Requirements for a coloured dot on the end face of a small servo, by which a shop can tell the type at a glance:

- End face: 8.2 mm wide, with 0.6 mm radii at its upright corners. Free height 15.2 mm from the base to the mounting ear.
- A case seam crosses the face 6.7 mm above the base; the part above it stands back by about 0.07 mm.
- The mount's cut-out leaves 0.3 mm in all along the body.
- The dot should be as large as the flat allows, and look right however it is turned.
- Handling, dust, damp grass.
- One per servo, 200,000 a year, stuck on by hand.

A plain disc needs no alignment and has no corners to peel. The flat between the corner radii is 8.2 - 2 x 0.6 = 7 mm wide, so the disc is 7 mm across. That is the largest size that doesn't bend round a corner.

The material is self-adhesive PET film, coloured and die cut. At 0.05 mm it uses a sixth of the play in the cut-out, and damp doesn't harm it.

The disc is stuck on with its centre 11 mm above the base. The face above the seam is 15.2 - 6.7 = 8.5 mm high and takes the whole disc, with 0.8 mm free to the seam and 0.7 mm to the ear. At this size the disc is taller than the 6.7 mm below the seam: centred 3.6 mm above the base, it would cross the small step there with 0.4 mm of its rim. That edge would be the likeliest to lift, and a repair would have to peel it back. The model below draws only the disc.

The model, in FreeCAD:

```python
"""Sticker; its centre goes 11 above the base, clear of the case seam."""

import FreeCAD as App
import Part
from FreeCAD import Vector

FILM_T = 0.05
STICKER_D = 7

sticker = Part.makeCylinder(STICKER_D / 2, FILM_T)

result = sticker
Part.show(result)
```
